Inside a small vehicle, a shelf is needed over four motor controllers. It carries a radio (55 g), a fuse block (75 g) and three upright relay boards. Coordinates: x rearward from the middle axle, y from the centre plane.

Six M3 posts, 25 mm high, stand at (97, ±104), (190, ±104) and (245, ±33). The controllers below are 22 mm high. Their screw terminals lie between y = ±25 and ±33, from x = 108 to 164 and from 180 to 236, and must be wired from above with the shelf in place.

M3 fixings on top: radio at (108, 72) and (160, 72); fuse block at (179, 70) and (239, 70); board feet at x = 200, 220 and 240, y = −64 and −84. Side walls are at y = ±117, and a battery rack starts at x = 252. Bare terminals and solder joints sit close to the surface. Two a year.

Live terminals lie just under the shelf and boards stand on it, so it should insulate. I use 2 mm phenolic laminate, routed from sheet in one setting with no tooling.

It measures 159 × 224 mm, which leaves 5 mm at the side walls and 3 mm at the battery rack. Two windows of 60 × 72 mm lie over the controllers' terminals, so a screwdriver and the leads pass straight down. Their 6 mm corner radii are kind to the leads. A 12 mm strip between the windows ties the two halves together.

All sixteen holes are 3.4 mm clearance holes, because M3 threads would not last in sheet this thin. The shelf sits 3 mm above the controllers, so the screws entering from below need low heads.

CAD program (build123d, mm):

```python
"""Tray."""

from build123d import *

def both(x, y=0):
    return [(-x, y), (x, y)]


def four(x, y, centre=(0, 0)):
    return [(centre[0] + i * x, centre[1] + j * y) for i in (-1, 1) for j in (-1, 1)]


SIDES = (-1, 1)
CLEAR = {3: 3.4, 4: 4.5}
WINDOW_R = 2
SHEET_T = 2
TRAY_X = (90, 249)
TRAY_HALF = 112
TRAY_POSTS = [(x, s * y) for x, y in ((97, 104), (190, 104), (245, 33)) for s in SIDES]
CONTROLLERS = four(36, 62, (172, 0))
TRAY_SLOT, TRAY_SLOTS = (60, 72), [(x, 0) for x, y in CONTROLLERS if y > 0]  # over the controllers' terminals, for leads and screwdriver
RELAY_X = (204, 224, 244)
RELAY_Y = -74
FOOT, FOOT_SCREWS = (8, 50, 8), both(10)
RADIO_AT = (134, 72)
RADIO_SCREWS = both(26)
FUSE_AT = (209, 70)
FUSE_SCREWS = both(30)


def about(centre, points):
    return [(centre[0] + x, centre[1] + y) for x, y in points]


FOOT_HOLES = [(x - FOOT[0] / 2, RELAY_Y + y) for x in RELAY_X for y, _ in FOOT_SCREWS]
MODULE_HOLES = about(RADIO_AT, RADIO_SCREWS) + about(FUSE_AT, FUSE_SCREWS)
TRAY_HOLES = TRAY_POSTS + FOOT_HOLES + MODULE_HOLES

with BuildPart() as tray:
    with BuildSketch():
        with Locations((sum(TRAY_X) / 2, 0)):
            RectangleRounded(TRAY_X[1] - TRAY_X[0], 2 * TRAY_HALF, WINDOW_R)
        with Locations(TRAY_SLOTS):
            RectangleRounded(*TRAY_SLOT, 6, mode=Mode.SUBTRACT)
    extrude(amount=SHEET_T)
    with Locations(TRAY_HOLES):
        Hole(CLEAR[3] / 2)

result = tray.part
```
